The steering pivot of a trench roller ends in a nut that needs keeping clean, and spent grease must be able to leave there through an M8 x 1 vent plug. Heights are from the bearing housing's top face, on the pivot's axis. The housing has a 95 mm bore, with the bearing 3 mm down, and four M5 threads on a 109 circle. The pivot's end stands 12 mm high, and its tab washer is 86 mm across. Above lies a sprung deck, 31 mm up and able to sink 8, with a 126 mm opening through which the cover must come out. It carries no load beyond vibration, mud and water. 200 a year.

Turned from S355 bar, the cap is a plain round pot with its vent thread in the middle of the top.

The inside is 89 mm across, 1.5 clear of the tab washer all round, and its ceiling lies 15 up, 3 over the pivot's end. With a 6 mm top the cap is 21 high, so 2 mm remain under the deck when it is right down; only the screw heads and the vent plug reach up into the opening. The outside is 120, which passes the 126 opening.

A spigot 2 mm deep and 0.15 under the bore centres it without touching the bearing. The wall is thick, 15.5 mm, because the four M5 screws run down through it.

CAD program (build123d, mm):

```python
"""Kingpin cap. z = 0 on the housing. Spent grease leaves through the vent in its top."""

from math import cos, radians, sin
from build123d import *

CLEAR = {3: 3.4, 4: 4.5, 5: 5.5, 6: 6.6, 8: 9, 10: 11, 12: 13.5, 16: 17.5}
MILLED_SLIP = 0.12
SEAT_GRIP = 0.03
KING_BEARING = (60, 95, 23)
KING_CAP = (120, 21)
KING_CAP_T = 6
KING_CAP_SCREWS = (4, 109, 45)


def ring(count, pcd, start=0):
    return [(pcd / 2 * cos(radians(start + 360 * k / count)), pcd / 2 * sin(radians(start + 360 * k / count))) for k in range(count)]


def outline(*corners, ease=fillet):
    """A polygon; a third number rounds that corner."""
    area = sum(a[0] * b[1] - b[0] * a[1] for a, b in zip(corners, corners[1:] + corners[:1]))
    with BuildSketch() as s:
        Polygon(*[c[:2] for c in (corners if area > 0 else corners[::-1])], align=None)
        for x, y, size in (c for c in corners if len(c) > 2):
            ease(s.vertices().sort_by_distance((x, y, 0))[0], size)
    return s.sketch


def section(*corners):
    """Half section of a turned piece about z, from (diameter, z); a third number chamfers that corner."""
    return Plane.XZ * outline(*[(c[0] / 2, *c[1:]) for c in corners], ease=chamfer)


with BuildPart() as p:
    (outside, high), spigot, room = KING_CAP, KING_BEARING[1] - SEAT_GRIP - MILLED_SLIP, 89
    revolve(section((room, -2), (spigot, -2, 0.5), (spigot, 0), (outside, 0), (outside, high, 1), (8, high), (8, high - KING_CAP_T), (room, high - KING_CAP_T)), Axis.Z)
    with Locations(*ring(*KING_CAP_SCREWS)):
        Hole(CLEAR[5] / 2)

result = p.part
```
